- Visible white shell around a tabletop robot's ball head. It turns with the head and is often used to lift the robot.
- Heights are from the table, radii from the vertical axis.
- Head: ball of 70 mm radius, centre 137 high, nodding from 5 degrees down to 35 up. Its face is flat, 42 mm in front of the ball's centre. Its picture, 70 x 53 mm, lies 3 mm behind the face, is centred 3.5 mm below the ball's centre and must stay visible.
- Below: a fixed bowl, 165 mm across, ends 57.6 high and must not be touched. Three 2.9 mm screws come up from a deck at radius 54, 120 degrees apart, one of them at the front, seat 66 high. The deck's rim, 160 mm across and 60 high, fits inside the shell. A motion sensor, 24 mm wide and 2.6 thick, stands on the deck 69 mm in front of the axis; its top is 77 high and must be kept down.
- Two uprights pass up into the ball, 42 mm wide overall, up to 48 mm behind the axis.
- Three microphones, 64.4 high, at the back and 60 degrees to each side of the front, need open 6 mm sound ports.
- The inside must stay out of sight.

Here the outside, the socket for the ball and the screw bosses are one ABS moulding, drawn upright.

The outer wall is 2.2 mm thick low down and thins to 2 mm near its top. It starts 58.8 mm high, 1.2 mm above the bowl, and narrows from 165 to about 150 mm. Inside, a socket of 72 mm radius follows the ball at 2 mm and hides the works. It ends in a lip 1.3 mm from the ball. A notch 48 mm wide lets the uprights through.

A full-height wall would cover the picture. With the head 5 degrees down, the picture's lower corners are about 104 mm high, so a scoop of 56 mm radius runs through the front, lowest at 84 mm. Its shoulders are rounded to 10 mm and its brim to 1.2 mm for the hand.

The sound ports lie across the draw. Drilling them in a jig, with a countersink to about 6.6 mm, saves three slides in the mould.

The part in FreeCAD (millimetres):

```python
"""Collar."""

import math
import FreeCAD as App
import Part
from FreeCAD import Vector

BALL_Z = 137
DRAFT = 0.75
PLATE = 2.5
RIB = 1.5
LEAD = 0.3  # lead-in chamfer
BIG, SMALL = 2.9, 2.2  # thread-forming screws
PILOT = {BIG: 2.3, SMALL: 1.7}
BOSS = {BIG: 6.4, SMALL: 4.8}
DECK_Z = 50.5
DECK_TOP = DECK_Z + PLATE
COLLAR_ARC = ((82.5, 58.8), (79.8, 99), (75.2, 140))
COLLAR_Z, COLLAR_TOP = COLLAR_ARC[0][1], COLLAR_ARC[2][1]
SOCKET_R, SCOOP_R, SHOULDER_R, COLLAR_EDGE_R = 72, 56, 10, 1.2
MIC_Z, MIC_PORT_D, MIC_ANGLES = 64.4, 6, (330, 210, 90)
COLLAR_ROOM_ARC = ((80.3, 58.8), (77.65, 99), (74.5, 130))
COLLAR_WALL, LINER_WALL, LINER_NOTCH, COLLAR_LEAD = 2.2, 1.6, (48, 51), 0.6
LINER_MOUTH_R, LINER_LIP_R, LINER_LIP_GAP = 33.5, 36, 1.3  # a lip that stays behind the face's lower edge and helps to keep coins out; the notch interrupts it
COLLAR_SCREW_R, COLLAR_SCREW_ANGLE, COLLAR_JOINT_Z = 54, 30, 66
MIC_MOUTH_R = 82.9
MIC_MOUTH_D = 8
RADAR, RADAR_Y = (24, 2.6, 24), -69
BALL_R = 70


def polar(radius, degrees):
    return radius * math.cos(math.radians(degrees)), radius * math.sin(math.radians(degrees))


def lean(height, degrees=DRAFT):
    return abs(height) * math.tan(math.radians(degrees))


def leg(hypotenuse, other):
    return math.sqrt(max(hypotenuse**2 - other**2, 0))


def at(radius, height):
    """A point of a profile in the XZ plane."""
    return Vector(radius, 0, height)


def lines(*points):
    return [Part.LineSegment(a, b).toShape() for a, b in zip(points, points[1:])]


def arc(start, middle, end):
    return Part.Arc(start, middle, end).toShape()


def arc_about(centre, start, end):
    """The shorter arc from start to end about a centre."""
    way = ((start + end) * 0.5 - centre).normalize()
    return arc(start, centre + way * (start - centre).Length, end)


def turned(edges):
    """A solid of revolution about Z from a closed profile."""
    return Part.Face(Part.Wire(edges)).revolve(Vector(0, 0, 0), Vector(0, 0, 1), 360)


def peg(d, tip, root, draft=DRAFT):
    """A boss or core pin along Z, d across at its tip and wider toward its root."""
    return Part.makeCone(d / 2, d / 2 + lean(root - tip, draft), abs(root - tip), Vector(0, 0, tip), Vector(0, 0, math.copysign(1, root - tip)))


def pilot(screw, mouth, end):
    """The cored hole for a thread-forming screw, with a lead-in and the least draft."""
    r = PILOT[screw] / 2 + 0.04
    neck = mouth + math.copysign(LEAD, end - mouth)
    return turned(lines(at(0, mouth), at(r + LEAD, mouth), at(r, neck), at(r - lean(end - mouth, 0.55), end), at(0, end), at(0, mouth)))


def oblong(length, width, y, z, corner=0):
    """A rectangular outline at the height z, its corners rounded if asked."""
    a, b = length / 2, width / 2
    if not corner:
        return Part.makePolygon([Vector(-a, y - b, z), Vector(a, y - b, z), Vector(a, y + b, z), Vector(-a, y + b, z), Vector(-a, y - b, z)])
    c, d = a - corner, b - corner
    return Part.Wire([
        *lines(Vector(-c, y - b, z), Vector(c, y - b, z)),
        arc_about(Vector(c, y - d, z), Vector(c, y - b, z), Vector(a, y - d, z)),
        *lines(Vector(a, y - d, z), Vector(a, y + d, z)),
        arc_about(Vector(c, y + d, z), Vector(a, y + d, z), Vector(c, y + b, z)),
        *lines(Vector(c, y + b, z), Vector(-c, y + b, z)),
        arc_about(Vector(-c, y + d, z), Vector(-c, y + b, z), Vector(-a, y + d, z)),
        *lines(Vector(-a, y + d, z), Vector(-a, y - d, z)),
        arc_about(Vector(-c, y - d, z), Vector(-a, y - d, z), Vector(-c, y - b, z)),
    ])


def drafted(length, width, y, root, tip, angle=DRAFT, corner=0):
    """An oblong raised from the height root to the height tip, narrowing by the draft angle."""
    inset = lean(tip - root, angle)
    start = oblong(length, width, y, root, corner)
    end = oblong(length - 2 * inset, width - 2 * inset, y, tip, corner - inset if corner else 0)
    return Part.makeLoft([start, end], True, True)


def around(radius, count, start=0):
    return [polar(radius, start + 360 * k / count) for k in range(count)]


COLLAR_SCREWS = around(COLLAR_SCREW_R, 3, COLLAR_SCREW_ANGLE)


def scoop(grow=0):
    """What the scoop and the level rim take from the collar; grow gives the inside of that wall."""
    top, radius, shoulder = COLLAR_TOP - grow, SCOOP_R + grow, SHOULDER_R - grow
    reach, drop = radius + shoulder, COLLAR_TOP - top + shoulder
    x = leg(reach, drop)
    foot_x, foot_z = x * radius / reach, COLLAR_TOP - drop * radius / reach
    trough = Part.Face(Part.Wire([
        arc_about(at(x, top - shoulder), at(x, top), at(foot_x, foot_z)),
        arc(at(foot_x, foot_z), at(0, COLLAR_TOP - radius), at(-foot_x, foot_z)),
        arc_about(at(-x, top - shoulder), at(-foot_x, foot_z), at(-x, top)),
        *lines(at(-x, top), at(-100, top), at(-100, top + 70), at(100, top + 70), at(100, top), at(x, top)),
    ]))
    level = Part.makeBox(200, 100, 70, Vector(-100, 0, top))
    return trough.extrude(Vector(0, -100, 0)).fuse(level).removeSplitter()


def collar_room():
    """The hollow between the outer wall, the socket and the scoop's shelf."""
    wall = [at(r, z) for r, z in COLLAR_ROOM_ARC]
    liner, top = SOCKET_R + LINER_WALL, wall[2].z
    ridge = at(leg(liner, BALL_Z - top), top)
    mouth = at(LINER_LIP_R, BALL_Z - leg(liner, LINER_LIP_R))
    room = turned([
        arc(*wall),
        *lines(wall[2], ridge),
        arc_about(at(0, BALL_Z), ridge, mouth),
        *lines(mouth, at(0, mouth.z), at(0, COLLAR_Z), wall[0]),
    ])
    return room.cut(scoop(COLLAR_WALL))


def liner_notch():
    """Where the uprights pass the socket."""
    return drafted(LINER_NOTCH[0], 40, LINER_NOTCH[1] - 20, COLLAR_JOINT_Z, 100, -2, corner=3)


def collar_blank():
    """The collar before the microphones' ports are drilled."""
    flank = [at(r, z) for r, z in COLLAR_ARC]
    outer = arc(*flank)
    over = flank[2] + outer.tangentAt(outer.LastParameter) * 3
    throat_r, throat_z = polar(SOCKET_R, -2)
    throat = at(throat_r, BALL_Z + throat_z)
    mouth = at(LINER_LIP_R, BALL_Z - leg(SOCKET_R, LINER_LIP_R))
    lip = [at(r, BALL_Z - leg(BALL_R + LINER_LIP_GAP, r)) for r in (LINER_LIP_R - 0.1, LINER_MOUTH_R)]
    collar = turned([
        arc(flank[0], flank[1], over),
        *lines(over, at(throat.x + lean(over.z - throat.z, 2), over.z), throat),
        arc_about(at(0, BALL_Z), throat, mouth),
        *lines(mouth, *lip, at(LINER_MOUTH_R, COLLAR_Z), flank[0]),
    ])
    collar = collar.cut(scoop())

    # the rim's edges, without the seams and the smooth joint at the throat
    brim = []
    for edge in collar.Edges:
        middle = edge.valueAt((edge.FirstParameter + edge.LastParameter) / 2)
        if isinstance(edge.Curve, Part.Line) or middle.z < COLLAR_TOP - SCOOP_R - 1:
            continue
        if abs(middle.y) > 1 and abs(middle.z - throat.z) > 0.01:
            brim.append(edge)
    collar = collar.makeFillet(COLLAR_EDGE_R, brim)

    collar = collar.cut(collar_room())
    collar = collar.cut(liner_notch())
    collar = collar.cut(peg(2 * (COLLAR_ROOM_ARC[0][0] - COLLAR_LEAD), COLLAR_Z + 4 * COLLAR_LEAD, COLLAR_Z, 26))  # leads in the deck's rim and the microphones' rubber boots

    bosses = [peg(BOSS[BIG], COLLAR_JOINT_Z, 100).translated(Vector(x, y, 0)) for x, y in COLLAR_SCREWS]
    bosses.append(drafted(12, RIB, RADAR_Y, 90, DECK_TOP + RADAR[2] + 0.5))  # keeps the motion sensor down
    socket = Part.makeSphere(SOCKET_R + 0.8, Vector(0, 0, BALL_Z))
    shelf = scoop(1)
    collar = collar.multiFuse([boss.cut(socket).cut(shelf) for boss in bosses]).removeSplitter()

    for x, y in COLLAR_SCREWS:
        collar = collar.cut(pilot(BIG, COLLAR_JOINT_Z, COLLAR_TOP - SCOOP_R - COLLAR_WALL).translated(Vector(x, y, 0)))
    return collar


collar = collar_blank()
for angle in MIC_ANGLES:
    outward = Vector(*polar(1, angle), 0)
    mouth = outward * MIC_MOUTH_R + Vector(0, 0, MIC_Z)
    inward = outward * -1
    port = Part.makeCylinder(MIC_PORT_D / 2, 4, mouth, inward)
    sink = Part.makeCone(MIC_MOUTH_D / 2, MIC_PORT_D / 2, (MIC_MOUTH_D - MIC_PORT_D) / 2, mouth, inward)
    collar = collar.cut(port.fuse(sink))

result = collar
Part.show(result)
```
